Each aileron of the drone is a hollow shell made of an upper and a lower half. I'd like you to do the half; 600 a year, and one shape for all would help the stores.

Take the hinge axis as datum, at mid-length. The trailing edge lies 56 mm behind it. The wing's opening is 551.2 mm long, a fixed spar stands 9.5 mm ahead of the hinge, and the wing is 16 to 19 mm deep there. The aileron turns 20° each way.

Two 3 mm plates pass through its nose, 17.5 mm either side of mid-length: the control horn, whose arm leaves through the lower half only and whose neck reaches 9.3 mm behind the hinge, and a fixed hinge plate, which locates the aileron lengthwise. Left and right swap these two places. Air load is about 17 N, spread out. In the sun it may warm by 40 °C, while the wing hardly grows.

One shape can serve upper, lower, left and right if the section is symmetrical about the hinge and the cut-outs are symmetrical about mid-length. So both slots are in every half, though the horn's arm uses only one side.

The nose is round about the hinge, 8.3 mm in radius outside. It keeps the same 1.2 mm from the spar at every angle and suits the wing's depth. Straight flanks run from it to a thin trailing edge.

I form it from ASA sheet, 0.7 mm thick: light, cheap to repeat and good in sunlight. ASA grows by about 0.0095% per °C. From the hinge plate to the far end is 292 mm, so 40 °C adds 1.1 mm. A length of 548 mm leaves 1.6 mm at each end.

The slots are 4 mm wide for the 3 mm plates and reach 10 mm behind the hinge, just past the horn's neck.

The model, in CadQuery:

```python
"""Aileron skin."""

import math
import cadquery as cq

SIDES = (1, -1)
HALF_SEAM = 0.09  # half of the bond line between two skins
SKIRT, DRAFT = 10, 4  # every skin is formed this far past its seam, then trimmed
CUTTER_R = 1.6  # least inside corner of a routed opening
TAIL_SKIN = 0.7
EDGE = 0.7  # half thickness of a trailing edge, inside the skin
CONTROLS = {"Aileron": (7.6, 56, 548)}
CONTROL_SLOT = (4, 10)
BAY_CENTRE = (8, 17.5)


def sin(degrees):
    return math.sin(math.radians(degrees))


def cos(degrees):
    return math.cos(math.radians(degrees))


def tan(degrees):
    return math.tan(math.radians(degrees))


def steps(a, b, count):
    return [a + (b - a) * i / count for i in range(count + 1)]


def skirted(points):
    """A half section's control points, run on past the seam with draft."""
    first, last = points[0][0], points[-1][0]
    drops = (SKIRT / 5, SKIRT)
    return [*[(first + d * tan(DRAFT), -d) for d in drops[::-1]], *points, *[(last - d * tan(DRAFT), -d) for d in drops]]


def grown(points, wall):
    """The control points of a section, moved outward by a wall."""
    here = [cq.Vector(*p) for p in points]
    legs = [(b - a).normalized() for a, b in zip(here, here[1:])]
    out = []
    for p, before, after in zip(here, [legs[0], *legs], [*legs, legs[-1]]):
        way = (before + after).normalized()
        normal = cq.Vector(way.y, -way.x)
        out.append(p + normal * (wall / math.sqrt(way.dot(after))))
    return out


def control_net(radius, chord):
    """A control surface: a round nose about the hinge, and straight flanks to the trailing edge."""
    lean = math.degrees(math.asin((radius - EDGE) / chord))
    nose = [(radius * cos(a), radius * sin(a)) for a in steps(0, 90 + lean, 8)]
    flank = [(-chord * u, EDGE + chord * (1 - u) * tan(lean)) for u in (0.1, 0.3, 0.6, 0.85, 0.97, 1)]
    return skirted([*nose, *flank, (-chord, -EDGE / 2)])


def form(net, wall=0.0):
    """The shape that a skin is formed over, with a run-off at each end."""
    p = grown(net, wall)
    # points of the uniform cubic B-spline at its knots
    knots = [
        p[0],
        (p[1] * 3 + p[2] * 7 + p[3] * 2) * (1 / 12),
        *[(a + b * 4 + c) * (1 / 6) for a, b, c in zip(p[2:], p[3:], p[4:-2])],
        (p[-4] * 2 + p[-3] * 7 + p[-2] * 3) * (1 / 12),
        p[-1],
    ]
    return (
        cq.Workplane("XZ")
        .spline(
            knots,
            tangents=[(p[1] - p[0]) * 3, (p[-1] - p[-2]) * 3],
            parameters=[float(i) for i in range(len(knots))],
            scale=False,
        )
        .close()
        .extrude(300, both=True)
    )


name = "Aileron"

radius, chord, length = CONTROLS[name]
net = control_net(radius, chord)

# The wall on the form, down to half a bond line above the seam
above = cq.Workplane("XY", origin=(0, 0, HALF_SEAM)).box(2000, length, 600, centered=(True, True, False))
skin = form(net, TAIL_SKIN).intersect(above).cut(form(net))

width, reach = CONTROL_SLOT
openings = (
    cq.Workplane("XY", origin=(0, 0, -50))
    .pushPoints([(15 - reach, way * BAY_CENTRE[1]) for way in SIDES])
    .rect(30, width)
    .extrude(200)
    .edges("|Z")
    .fillet(CUTTER_R)
)

result = skin.cut(openings)
```
